Where a servo's lead leaves its case, something must grip the wires, close the gap against dust and keep the ribbon from breaking at the edge. The exit is a notch in a 1.2 mm end wall, 6.8 mm wide at its open side and 4.4 mm high, with 1.0 mm corner radii; a tray-shaped cover closes the open side at final assembly with the flat rim of its 1.3 mm wall, which is flush with the end wall inside and stands 0.1 mm proud of it outside. The ribbon has three 1.5 mm wires side by side and passes through the middle of the notch's height. Outside, there is 5 mm of length and 10 mm of width before the mount begins. Users tug and bend the lead at –10 to +50 °C, and 30,000 servos a year need one each.

Squeezing does the sealing and the gripping at once, so I choose moulded EPDM, which stays elastic in the cold. The waist is 6.6 mm wide and 4.9 mm high when free. The cover presses it down to 4.4 mm, which also tightens it on the ribbon. The ribbon's slot is 4.4 × 1.4 mm, 0.1 mm under the wires' size each way.

Flanges 0.8 mm thick and 7.8 × 5.6 mm sit on both sides of the wall, so a tug in either direction lands on a face, and not on the solder joints, as long as the slot's grip holds.

Outside, a sleeve runs 3.6 mm further and tapers to 6.2 × 3.2 mm. It gets softer toward its tip, which spreads the bend along the ribbon. In all it stands 4.4 mm out from the wall, within the 5 mm allowed.

CAD program (CadQuery, mm):

```python
"""Grommet."""

import cadquery as cq

LOWER_SEAM = 4.3
WALL = 1.2
GAP = 0.2
WIRE, LEAD_Z = 1.5, 6.5
NECK = (6.6, 2 * (LEAD_Z - LOWER_SEAM))  # the grommet's waist as fitted, wide and high
GROMMET_RIM, GROMMET_FLANGE, SLEEVE, SLEEVE_TIP = 0.6, 0.8, 3.6, (6.2, 3.2)
GROMMET_R = 1.0
WAIST_SQUEEZE, WIRE_GRIP = 0.5, 0.1  # drawn free: the bottom cover squeezes the waist onto the ribbon
GROMMET_X = (-GROMMET_FLANGE - SLEEVE, WALL + GROMMET_FLANGE)  # its two ends, from the outside of the end wall


def rounded_rect(width, height, x=0):
    sketch = cq.Sketch().rect(width, height).vertices().fillet(GROMMET_R).reset()
    return sketch.moved(cq.Location((0, 0, x)))


def ribbon_way():
    return (
        cq.Workplane("YZ")
        .slot2D(3 * WIRE - WIRE_GRIP, WIRE - WIRE_GRIP)
        .extrude(2 * SLEEVE, both=True)
    )


waist = (
    cq.Workplane("YZ")
    .placeSketch(rounded_rect(NECK[0], NECK[1] + WAIST_SQUEEZE))
    .extrude(WALL)
)

flange = (NECK[0] + 2 * GROMMET_RIM, NECK[1] + 2 * GROMMET_RIM)
inner_flange = (
    cq.Workplane("YZ")
    .placeSketch(rounded_rect(*flange, x=-GROMMET_FLANGE))
    .extrude(GROMMET_FLANGE)
)
outer_flange = (
    cq.Workplane("YZ")
    .placeSketch(rounded_rect(*flange, x=WALL))
    .extrude(GROMMET_FLANGE)
)

sleeve = (
    cq.Workplane("YZ")
    .placeSketch(
        rounded_rect(NECK[0] + GAP, NECK[1] - GAP, x=-GROMMET_FLANGE),
        rounded_rect(*SLEEVE_TIP, x=GROMMET_X[0]),
    )
    .loft()
)

result = waist.union(inner_flange).union(outer_flange).union(sleeve).cut(ribbon_way())
```
